Hydraulic cylinders lift the front of an underwater crawler, and each end swings on a pin. Design that pin; we use 240 a year.

It passes through two lugs, each 10 mm thick with a 20 bore, whose inner faces are 26 apart. Between them sits the cylinder's eye, 25 wide with a 20.1 bore. The cylinder pushes with up to 20 kN and pulls with 12 kN, and swings slowly through a small angle.

The pin goes in from the machine's outer side. It must come out again after years in silty water, when nobody can reach its inner end with a hammer.

Rust would seize a plain steel pin, so this one is 304, turned from bar. The shank is 19.9, which slides into both bores.

A 28 × 4 head stops it on the outside. On the inside a standard circlip sits in a groove 46.3 from the head, 0.3 more than the lugs' overall width. An M10 thread in the head takes a puller for removal.

Bending decides the strength. Half of 20 kN acts on an arm of 5 + 0.5 + 6.25 = 11.75 mm, which makes 118 N m. Over 774 mm³ that is 152 MPa, against a yield of about 210. The puller's hole reaches the first shear plane, where 254 mm² remain and see 40 MPa.

CAD program (FreeCAD, mm):

```python
"""Cylinder pin."""

import math
import FreeCAD as App
import Part
from FreeCAD import Vector

EYE_W = 25
LUG_T = 10
CYLINDER_PIN = 20
COARSE = {3: 0.5, 4: 0.7, 5: 0.8, 6: 1, 8: 1.25, 10: 1.5, 12: 1.75, 16: 2}
TAP_DRILL = {3: 2.5, 4: 3.3, 5: 4.2, 6: 5, 8: 6.8, 10: 8.5, 12: 10.2, 16: 14}
CIRCLIPS = {20: (19, 1.2, 2.6), 25: (23.9, 1.2, 3), 50: (47, 2, 5.1)}  # DIN 471: groove, thickness, width
DRILL_POINT = 140
EDGE = 0.6  # lead-in chamfer of turned ends and mouths
CYLINDER_GRIP = EYE_W + 1 + 2 * LUG_T + 0.3
CYLINDER_PIVOT = dict(start=-CYLINDER_GRIP - 5, outside=[(CYLINDER_PIN - 0.1, 0), (28, 4)], clip=(CYLINDER_PIN, -CYLINDER_GRIP, -1))


def rod(d, z0, z1):
    return Part.makeCylinder(d / 2, z1 - z0, Vector(0, 0, z0))


def revolved(*points):
    """A solid of revolution about z, from radius and height."""
    corners = [Vector(r, 0, z) for r, z in points]
    face = Part.Face(Part.makePolygon(corners + corners[:1]))
    return face.revolve(Vector(0, 0, 0), Vector(0, 0, 1), 360)


def point_length(d, angle=DRILL_POINT):
    return d / 2 / math.tan(math.radians(angle / 2))


def drilled(piece, top, d, depth, angle=DRILL_POINT):
    """A blind hole down from the height top, ending in the drill's point."""
    return piece.cut(revolved((0, top), (d / 2, top), (d / 2, top - depth), (0, top - depth - point_length(d, angle))))


def tapped(piece, top, d, depth):
    """A blind thread down from the height top; the drill goes three pitches further."""
    piece = piece.cut(rod(d, top - depth, top))
    return drilled(piece, top, TAP_DRILL[d], depth + 3 * COARSE[d])


def stepped(start, steps):
    """Radius and height along the steps of a turned piece; every outer corner has a lead-in where its step is high enough."""
    line, z = [], start
    for k, (d, end) in enumerate(steps):
        r = d / 2
        lead = [j not in range(len(steps)) or r - steps[j][0] / 2 > 2 * EDGE for j in (k - 1, k + 1)]
        line += [(r - EDGE, z), (r, z + EDGE)] if lead[0] else [(r, z)]
        line += [(r, end - EDGE), (r - EDGE, end)] if lead[1] else [(r, end)]
        z = end
    return line


def clip_groove(d, face, side):
    """Diameter, start and end of the circlip groove beside a face."""
    groove, t = CIRCLIPS[d][:2]
    return (groove, *sorted((face, face + side * (t + 0.1))))


def turned(start, outside, clip):
    piece = revolved(*stepped(start, outside), (0, outside[-1][1]), (0, start))
    d, z0, z1 = clip_groove(*clip)
    return piece.cut(rod(d * 4, z0, z1).cut(rod(d, z0, z1)))


pin = turned(**CYLINDER_PIVOT)
pin = tapped(pin, CYLINDER_PIVOT["outside"][-1][1], 10, 10)  # for a puller

result = pin.removeSplitter()
Part.show(result)
```
